Six posts hold the upper deck of a quadcopter 20 mm above its main deck. Both decks have 2.2 mm holes for M2 screws, which enter each post from below and from above by up to 4.2 mm. At the tightest place the case of a video transmitter stands 2.2 mm from the post's axis. The worst pull comes from rotor lift, which levers on an arm root and draws the lower screw down with about 31 N. Soft plastic mounts are pushed over some of the posts and grip them, so the outside should be smooth and the ends easy to enter. With six in each aircraft the shop needs 2,400 a year, and they should be light.

A plain round post suits soft mounts that slide on, and at 2,400 a year it is quick work from bar: turned, drilled and tapped at both ends, then anodised red. The material is 6061-T6.

The diameter is 3.5 mm. It clears the transmitter's case by 2.2 - 1.75 = 0.45 mm and leaves 0.75 mm of wall outside the M2 thread. That ring has 6.5 mm² of metal, so 31 N gives about 5 N/mm².

Each thread is 5.5 mm deep, so a screw that enters 4.2 mm cannot bottom before it clamps. The 1.6 mm drill goes on to 7.5 mm to leave room for the tap's lead. About 4 mm of solid metal remains between the two drill points. Chamfers of 0.3 mm on both outer edges let the mounts start without cutting them.

The model, in CadQuery:

```python
"""Standoff."""

import cadquery as cq

M2 = 2
POST_D, POST_L, POST_THREAD, POST_DRILL, POST_DRILL_L, POST_EDGE = 3.5, 20, 5.5, 1.6, 7.5, 0.3
length = POST_L

point = POST_DRILL / 2 * 0.6
bore = [(M2 / 2, 0), (M2 / 2, POST_THREAD), (POST_DRILL / 2, POST_THREAD), (POST_DRILL / 2, POST_DRILL_L), (0, POST_DRILL_L + point)]
post = (
    cq.Workplane("XZ")
    .polyline([(POST_D / 2, 0), (POST_D / 2, length), *[(r, length - z) for r, z in bore], *bore[::-1]])
    .close()
    .revolve(360, (0, 0, 0), (0, 1, 0))
    .edges("%CIRCLE")
    .edges(cq.selectors.RadiusNthSelector(-1))
    .chamfer(POST_EDGE)
)

result = post
```
